Two small service doors close one opening in a machine base, 1,033 mm wide and 278 mm high. They are hinged at its outer ends and meet in the middle. I would like one part for both hands.

Each turns on two 6 mm pins, at top and bottom, 12 mm from the opening's side and 9 mm behind the front plane. The door should lie flush in that plane when shut and open past 90°. A 3 mm washer carries it below.

A magnet holds it shut from behind, on the door's skin; the magnet's body starts 23 mm behind the front plane. A snap-in pull needs an opening of 42 x 166 mm, centred 78 mm from the free edge. Doors are painted, and get knocked by feet and trolleys. 120 a year.

The door is a shallow pan: 1.5 mm DC01 sheet, laser-cut, with all four edges bent back. The edges stiffen it against knocks, and steel gives the magnet something to hold.

Gaps of 3 mm at the sides, the middle, top and bottom give 512 x 272 mm. The pan is 20 mm deep, 3 mm short of the magnet's body.

The hinge corner needs care. A sharp corner 9 mm from the pin both ways would sweep 12.7 mm, but the opening's side is only 12 mm away. The bend has a 3 mm outside radius, so the corner sweeps 8.5 + 3 = 11.5 mm and passes.

The 6.3 mm pivot holes are in both the top and bottom edges, drilled after bending so that they line up. The pull's opening is at mid-height. The door can therefore be turned upside down, and one part serves both sides.

The part in CadQuery (millimetres):

```python
"""Lower door, lying on its face: the front plane is z = 0, z runs back into the machine, y runs along the height, and the pivots are at the -x end."""

import cadquery as cq

WIDTH = 1800
FLOOR_GAP, DECK_Z, DECK_T = 120, 535, 2
TUBE = 60
PAD_T = 15
FRAME_Z0, FRAME_Z1 = FLOOR_GAP + PAD_T, DECK_Z - DECK_T
LONG_SPAN = WIDTH - 2 * TUBE
OPENING_H = FRAME_Z1 - FRAME_Z0 - 2 * TUBE
MULLION_X = -223
LOW_DOOR_GAP, LOW_DOOR_DEPTH, LOW_DOOR_PIVOT = 3, 20, 9
LOW_BAY_X0, LOW_BAY_X1 = MULLION_X + TUBE / 2, LONG_SPAN / 2
LOW_DOOR_W, LOW_DOOR_H = (LOW_BAY_X1 - LOW_BAY_X0 - 3 * LOW_DOOR_GAP) / 2, OPENING_H - 2 * LOW_DOOR_GAP
LOW_PULL_W, LOW_PULL_H, LOW_PULL_FROM_EDGE = 52, 176, 78
SHEET_T = 1.5
PULL_RIM = 5


def bent(plane, size, other, depth, t):
    """A sheet with two opposite edges bent up; the inside radius is t."""
    half = size / 2
    return (
        cq.Workplane(plane)
        .moveTo(-half, depth)
        .lineTo(-half, 2 * t)
        .tangentArcPoint((2 * t, -2 * t))
        .lineTo(half - 2 * t, 0)
        .tangentArcPoint((2 * t, 2 * t))
        .lineTo(half, depth)
        .lineTo(half - t, depth)
        .lineTo(half - t, 2 * t)
        .tangentArcPoint((-t, -t))
        .lineTo(-half + 2 * t, t)
        .tangentArcPoint((-t, t))
        .lineTo(-half + t, depth)
        .close()
        .extrude(other / 2 - 2 * t, both=True)
    )


def pan(width, height, depth, t):
    """A sheet with all four edges bent up."""
    return bent("XZ", width, height, depth, t).union(bent("YZ", height, width, depth, t))


LOW_PULL_X = LOW_DOOR_W / 2 - LOW_PULL_FROM_EDGE

pull_opening = (
    cq.Workplane("XY")
    .center(LOW_PULL_X, 0)
    .rect(LOW_PULL_W - 2 * PULL_RIM, LOW_PULL_H - 2 * PULL_RIM)
    .extrude(SHEET_T)
    .edges("|Z")
    .fillet(1)
)

# One bore runs through both pivot flanges
pivot_holes = (
    cq.Workplane("XZ")
    .center(LOW_DOOR_PIVOT - LOW_DOOR_W / 2, LOW_DOOR_PIVOT)
    .circle(6.3 / 2)
    .extrude(LOW_DOOR_H, both=True)
)

result = (
    pan(LOW_DOOR_W, LOW_DOOR_H, LOW_DOOR_DEPTH, SHEET_T)
    .cut(pull_opening)
    .cut(pivot_holes)
)
```
